A robot arm's cable harness is changed as one piece, with its plugs already on. It enters a junction box through a window large enough for those plugs, and something must then close the window and hold the conduit.

- Window: 36 × 36 mm, centred on the conduit's axis.
- Box wall: 58 mm wide and 84 mm high, with the axis 44 mm above its lower edge. Its upright edges are rounded to 4 mm, which leaves 50 mm of the width flat. It has four M4 threads at 44 × 44 mm about the axis.
- Conduit fitting: M32 × 1.5 male thread, 12 mm long; its body is 47 mm across.
- A 0.8 mm gasket lies under the part.
- The harness carries motor leads at 220 V. The box is of aluminium, painted and earthed.
- The conduit tugs lightly as the arm moves.
- Dust and spatter outside; 200 a year.

The part has to stay on the harness when the harness comes off, so it carries the fitting's thread itself and is held to the box by its own four screws. Undo those, and plate, conduit and plugs leave together.

It is a 58 mm square of 4 mm mild steel, as wide as the wall, laser-cut, tapped and powder coated. The M32 × 1.5 thread gets between two and three turns in that thickness, enough for a light tug, and the fitting's end reaches on into the window.

The M4 screws pass 4.5 mm holes 31 mm from the axis. Their heads clear the fitting's body by nearly 4 mm, so a key reaches them with the conduit in place. The gasket has an 11 mm band above and below the window, and 7 mm at its sides, where the wall's edges round off.

Powder and gasket part the plate from the earthed box, and plain screw heads on powder are no sure path, though motor leads run through it. So a serrated M4 contact washer goes under one of the four heads: its teeth bite through the powder to the steel, and the screw's thread leads on into the box's aluminium. Each new harness brings a freshly coated plate, and gets a new washer.

The part in OpenSCAD (millimetres):

```openscad
// Conduit plate.

$fn = 96;

eps = 0.01;

PLATE_T = 4;
CLEARANCE = 4.5;  // M4

JUNCTION_SIZE = [58, 120, 84];
CORNER_R = 6;
CONDUIT_PLATE_SPOTS = grid(44, 44);  // a serrated contact washer under one screw's head earths the plate
CONDUIT_D = 32;

function grid(width, height, x = 0, y = 0) =
    [for (c = [[-1, -1], [1, -1], [1, 1], [-1, 1]]) [x + c[0] * width / 2, y + c[1] * height / 2]];

// A rounded rectangle.
module frame(width, height, radius) {
    offset(r = radius)
        square([width - 2 * radius, height - 2 * radius], center = true);
}

// A laser-cut plate with round cuts that let screws pass, and the conduit's hole.
// The thread is plain, at its major diameter.
module conduit_plate() {
    difference() {
        linear_extrude(PLATE_T)
            frame(JUNCTION_SIZE[0], JUNCTION_SIZE[0], CORNER_R);

        for (spot = CONDUIT_PLATE_SPOTS)
            translate([spot[0], spot[1], -eps])
                cylinder(d = CLEARANCE, h = PLATE_T + 2 * eps);

        translate([0, 0, -eps])
            cylinder(d = CONDUIT_D, h = PLATE_T + 2 * eps);
    }
}

conduit_plate();
```
